When a robot arm overruns, a lug on its hub hits a rubber buffer. This block carries the two buffers of one arm, for either end of its travel.

Measure from the shoulder axis and a milled seat square to it: x outward midway between the buffers, z away from the seat. The seat is cast aluminium, from radius 55 to 95 and 46° to each side of x. It is 13 mm thick inside radius 74 and at least 16 mm outside it. A reducer nose of 55 mm radius stands 10 mm out of it. Two of the reducer's M5 screws end 1 mm below the seat, in threaded holes that open into it 67.5 mm out, at −11.5° and +33.5°.

The buffers are 54 mm in diameter and 47 long, with 40 mm end faces and an M10 screw from the front. Their struck faces lie on planes through the axis, at −36° and +36°, centred 100 and 90 mm out and at z = 42. The lugs sweep z = 13 to 53, out to radius 114, and press a buffer in by up to 22 mm.

One buffer at a time pushes back with 22 kN. 450 blocks a year.

The 22 kN blow acts 42 mm above the seat, so the block must be stiff, low and well held down. It is milled from 7075 in one piece: a 10 mm foot with a wedge 62 mm high.

Each flank of the wedge lies 47 mm behind its struck plane and parallel to it. The buffer is therefore hit squarely, and the force goes straight into solid metal. Each flank has an M10 thread, 15 mm deep.

The foot curves round the reducer's nose at 57 mm radius, 2 mm clear. Four M8 screws hold it. The blow passes up to 46 mm from their middle, so if friction gives way the worst screw takes about 12 kN, or 330 MPa of shear. The blow's height adds pull to that. It needs high-tensile screws and a test.

The lugs pass only 3 mm above the foot while a buffer is pressed in. An ordinary screw head would be struck, so the screws are countersunk and lie a further 2 mm deep.

CAD program (OpenSCAD, mm):

```openscad
// Stop block.

$fn = 96;

PITCH = 1.5;    // of the buffer's thread
CLEAR = 9;      // for the stop's screws
STOP_SPREAD = 36;
STOP_LEVERS = [100, 90];
STOP_FOOT_T = 10;
STOP_FAN = 45;
STOP_NEAR = 57;
STOP_WING = 100;
STOP_FAR = 128;
STOP_HIGH = 62;
STOP_CORNER = 6;
STOP_SCREW = 8;
STOP_SUNK = 2;
STOP_SCREWS = [[69.5, 23], [86, 36]];
BUFFER_L = 47;
BUFFER_HIGH = 42;
BUFFER_SCREW = 10;
BUFFER_TAP = 15;
eps = 0.01;

function polar(r, angle) = [r * cos(angle), r * sin(angle)];

function tap_drill_depth(depth) = depth + 3 * PITCH;

// A blind thread from z = 0 down, over its tap drill.
module tapped_hole(d, depth) {
    core = (d - PITCH) / 2;
    floor_z = tap_drill_depth(depth);
    rotate_extrude()
        polygon([
            [0, eps],
            [0, -floor_z - core * tan(20)],
            [core, -floor_z],
            [core, -depth],
            [d / 2, -depth],
            [d / 2, eps]
        ]);
}

SUNK_HEAD = 2.24;
WEDGE_APEX = BUFFER_L / sin(STOP_SPREAD);
WEDGE_NOSE = 3;
WEDGE_CORNER = 1;
WEDGE_HALF = (STOP_FAR - WEDGE_APEX) * tan(STOP_SPREAD);

// A fan round the reducer's nose, drawn out under the wedge.
module stop_foot() {
    back = WEDGE_HALF + STOP_CORNER;
    offset(r = STOP_CORNER) offset(delta = -STOP_CORNER)
        difference() {
            polygon([
                [0, 0],
                polar(STOP_WING, -STOP_FAN),
                [STOP_FAR, -back],
                [STOP_FAR, back],
                polar(STOP_WING, STOP_FAN)
            ]);
            circle(STOP_NEAR, $fn = 180);
        }
}

// Each flank is square to the path of the lug that it stops.
module stop_wedge() {
    corner_y = WEDGE_HALF - WEDGE_CORNER / tan((90 - STOP_SPREAD) / 2);
    hull() {
        translate([WEDGE_APEX + WEDGE_NOSE / sin(STOP_SPREAD), 0])
            circle(WEDGE_NOSE, $fn = 120);
        for (way = [-1, 1])
            translate([STOP_FAR - WEDGE_CORNER, way * corner_y])
                circle(WEDGE_CORNER, $fn = 120);
    }
}

// A clearance hole with a 90 degree countersink, from z = 0 down.
module countersunk_hole() {
    sunk = SUNK_HEAD * STOP_SCREW / 2 + STOP_SUNK;
    translate([0, 0, -STOP_FOOT_T - 1])
        cylinder(h = STOP_FOOT_T + 1 + eps, d = CLEAR);
    translate([0, 0, -sunk])
        cylinder(h = sunk + eps, r1 = 0, r2 = sunk + eps);
}

difference() {
    union() {
        linear_extrude(STOP_FOOT_T) stop_foot();
        linear_extrude(STOP_HIGH) stop_wedge();
    }

    for (screw = STOP_SCREWS, way = [-1, 1])
        rotate([0, 0, way * screw[1]])
            translate([screw[0], 0, STOP_FOOT_T])
                countersunk_hole();

    for (i = [0, 1]) {
        way = [-1, 1][i];
        rotate([0, 0, way * STOP_SPREAD])
            translate([STOP_LEVERS[i], -way * BUFFER_L, BUFFER_HIGH])
                rotate([-way * 90, 0, 0])
                    tapped_hole(BUFFER_SCREW, BUFFER_TAP);
    }
}
```
